This part lifts a wire against the underside of a copper bar when a screw is turned. Zero is the screw's axis and the bar's underside.

- The bar, 2.5 mm wide and 1.5 mm thick, passes through it.
- The M2.5 × 0.45 screw stands on the bar and only turns. Its full thread runs from 1.1 to 6.75 mm above the bar's top.
- Open, it passes a wire gauge 2.4 mm wide and 2.8 mm high; it then climbs 2.9 mm.
- Wires arrive through a throat from 3.05 to 0.1 mm below the bar. With the part raised, no wire may slip in beneath it.
- Pocket: 4.6 mm wide, from 6 mm below to 7.5 mm above zero. It reaches 2.7 mm inward, and toward the wire 3.9 mm up to 1.7 mm above zero and 2.7 mm higher up. Open, it stands on a rest 3.8 mm below zero; the deep part of the pocket starts 1 mm toward the wire. From 2.7 mm toward the wire, cheeks narrow the pocket to 2.5 mm between 3 and 0.1 mm below zero.
- Load 750 N, up to 1,100 N with smooth threads.
- Dry cabinet air; 4,000,000 a year.

At four million a year, a folded strip beats a machined block. The pocket's width allows 4.4 mm outside; 0.8 mm strip leaves 2.8 mm inside for bar and wire.

One 0.8 mm wall holds under two pitches of thread, so the ends overlap, 1.3 mm apart, and both are tapped: 3.6 pitches in all, once the part has climbed 1 mm and both ends are on the full thread. The inner lap's 3.2 mm tongue sits in an eye of the far wall, so the loop can't open under load. The eye keeps one thickness from the fold and from the edges.

A guard bent down 2.1 mm from the floor reaches 3 mm below the bar when the part is raised, and so blocks the throat.

At 750 N the floor sees about 630 MPa (340 N·mm on 0.53 mm³), and the metal beside the holes more. DC01 is soft enough for the 0.4 mm folds; after tapping it is carbonitrided to carry the load, tempered, zinc plated and, within four hours, baked at 200 °C, as hydrogen from the plating could otherwise crack the hard case under lasting load. At 1,100 N slight yielding beside the inner hole is accepted.

CAD program (OpenSCAD, mm):

```openscad
// Cage. A strip folded into a loop and locked by the inner lap's tongue in an eye of the far wall; both laps are tapped.
// Under load the laps tilt until the tongue bears, which binds the screw and leaves 0.07 of spring. At 750 N floor, folds
// and laps bend with 600 to 1200 MPa, of which the hard case (1600 MPa) carries three quarters.
// Zero here is the screw's axis and the floor's underside, 3.8 below the bar's underside when open; +X points to the wire.

$fn = 96;
eps = 0.01;

CAGE_L = 5;
CAGE_W = 4.4;
CAGE_H = 8.3;
STRIP = 0.8;
BEND_R = 0.4;
INNER_LAP = 1.35;
OUTER_LAP = 2.2;
TONGUE_W = 3.2;
EYE_W = 3.4;
EYE_H = 1;
EYE_PLAY = 0.1;
EYE_TOP = CAGE_H - BEND_R - 2 * STRIP;  // one thickness clear of the fold, which parts the laps
LAP_TOP = EYE_TOP - EYE_PLAY;
GUARD_W = 2;
GUARD_DROP = 2.1;
GUARD_X = CAGE_L / 2 + BEND_R + STRIP;
BORE_W = CAGE_W - 2 * STRIP;
THREAD = 2.5;

out = CAGE_W / 2;
inside = BORE_W / 2;
outer_r = BEND_R + STRIP;

function direction(from, to) = let (d = [to.x - from.x, to.y - from.y]) d / norm(d);

// Polygon with square corners, each given as [x, y, radius]
module outline(corners) {
    n = len(corners);
    polygon([
        for (i = [0:n - 1])
            let (
                c = corners[i],
                r = c.z,
                u = direction(c, corners[(i + n - 1) % n]),
                v = direction(c, corners[(i + 1) % n])
            )
            for (a = r > 0 ? [0:360 / $fn:90] : [0])
                [c.x, c.y] + r * (1 - sin(a)) * u + r * (1 - cos(a)) * v
    ]);
}

module strip() {
    rotate([90, 0, 90])
        linear_extrude(CAGE_L, center = true)
            outline([
                [-OUTER_LAP, CAGE_H, 0], [out, CAGE_H, outer_r], [out, 0, outer_r], [-out, 0, outer_r],
                [-out, LAP_TOP, outer_r], [INNER_LAP, LAP_TOP, 0], [INNER_LAP, LAP_TOP - STRIP, 0],
                [-inside, LAP_TOP - STRIP, BEND_R], [-inside, STRIP, BEND_R], [inside, STRIP, BEND_R],
                [inside, CAGE_H - STRIP, BEND_R], [-OUTER_LAP, CAGE_H - STRIP, 0]
            ]);
}

module eye() {
    translate([-EYE_W / 2, inside - eps, EYE_TOP - EYE_H])
        cube([EYE_W, STRIP + 2 * eps, EYE_H]);
}

module tongue() {
    translate([-TONGUE_W / 2, 0, LAP_TOP - STRIP])
        cube([TONGUE_W, out, STRIP]);
}

// The guard shuts the entry under a raised cage
module guard() {
    rotate([90, 0, 0])
        linear_extrude(GUARD_W, center = true)
            outline([
                [0, 0, 0], [GUARD_X - STRIP, 0, BEND_R], [GUARD_X - STRIP, -GUARD_DROP, 0],
                [GUARD_X, -GUARD_DROP, 0], [GUARD_X, STRIP, outer_r], [0, STRIP, 0]
            ]);
}

difference() {
    union() {
        difference() {
            strip();
            eye();
        }
        tongue();
        guard();
    }
    translate([0, 0, CAGE_H / 2])
        cylinder(h = CAGE_H / 2 + eps, d = THREAD);
}
```
